A camera plate has to stand 14 mm off the tool flange of a robot arm, centred and clocked to it. Measured from the flange's front face, the flange has a 62.95 mm pilot that is 3 mm high, a 6 mm dowel that stands 9 mm out on a 50 mm circle, and four M6 threads on the same circle at 45° to the dowel; the plate is 8 mm thick with a 31.5 mm bore, and its four M6 screws, whose countersunk heads centre themselves in it, run through into the flange. The tool may weigh 5 kg, the last joint can twist it with 54 N m at most, and 100 are needed a year.

The spacer must carry the flange's centring over to the plate, so it has a register on each side. Both are round, which makes it a turned part in 6061, drilled and anodised.

It is 72 mm across, wider than the flange's pilot, so that a 2 mm skirt can reach over this and centre on it. The skirt ends 1 mm short of the shoulder behind, so the faces meet where they should. On the other side a 31.45 mm spigot goes 4 mm into the plate's bore.

Four 6.6 mm holes pass the plate's screws, which clamp the whole stack and alone set the plate's angle. A 6.1 mm hole takes the dowel. If the screws' friction gave way, 54 N m would put 54 / 0.025 = 2,160 N on it, or 2,160 / (6 × 9) = 40 MPa on the hole's wall, which 6061 bears easily. A 22 mm bore lightens the middle.

CAD program (FreeCAD, mm):

```python
"""Tool spacer. z = 0 on the tool flange."""

import math

import FreeCAD as App
import Part
from FreeCAD import Vector

FIT = 0.05  # play of a pilot, on the diameter, off the shaft
LEAD = 0.5  # lead-in chamfer
CLEAR = {2: 2.4, 2.5: 2.9, 3: 3.4, 4: 4.5, 5: 5.5, 6: 6.6, 8: 9, 10: 11}
ISO_PCD = 50
ISO_RECESS = 31.5
ISO_PILOT = 63
ISO_PIN = 6
TOOL_SPACER = (72, 14)


def half(*corners):
    """Half the section of a round piece, from corners (diameter, z)."""
    points = [Vector(d / 2, 0, z) for d, z in corners]
    return Part.Face(Part.makePolygon(points + points[:1]))


def circle_of(pcd, count, z=0, start=0):
    """Places on a bolt circle."""
    angles = [math.radians(start + 360 * k / count) for k in range(count)]
    return [Vector(pcd / 2 * math.cos(a), pcd / 2 * math.sin(a), z) for a in angles]


def drill(shape, places, d, depth):
    """Cut holes down from places."""
    return shape.cut([Part.makeCylinder(d / 2, depth, p, Vector(0, 0, -1)) for p in places])


od, top = TOOL_SPACER
pilot = ISO_RECESS - FIT
section = half(
    (22, 0),
    (ISO_PILOT, 0),
    (ISO_PILOT, -2 + LEAD),
    (ISO_PILOT + 2 * LEAD, -2),
    (od - 2 * LEAD, -2),
    (od, -2 + LEAD),
    (od, top - LEAD),
    (od - 2 * LEAD, top),
    (pilot, top),
    (pilot, top + 4 - LEAD),
    (pilot - 2 * LEAD, top + 4),
    (22, top + 4),
)
spacer = section.revolve(Vector(0, 0, 0), Vector(0, 0, 1), 360)
spacer = drill(spacer, circle_of(ISO_PCD, 4, top, 45), CLEAR[6], top)
spacer = drill(spacer, circle_of(ISO_PCD, 1, top), ISO_PIN + 0.1, top)

result = spacer
Part.show(result)
```
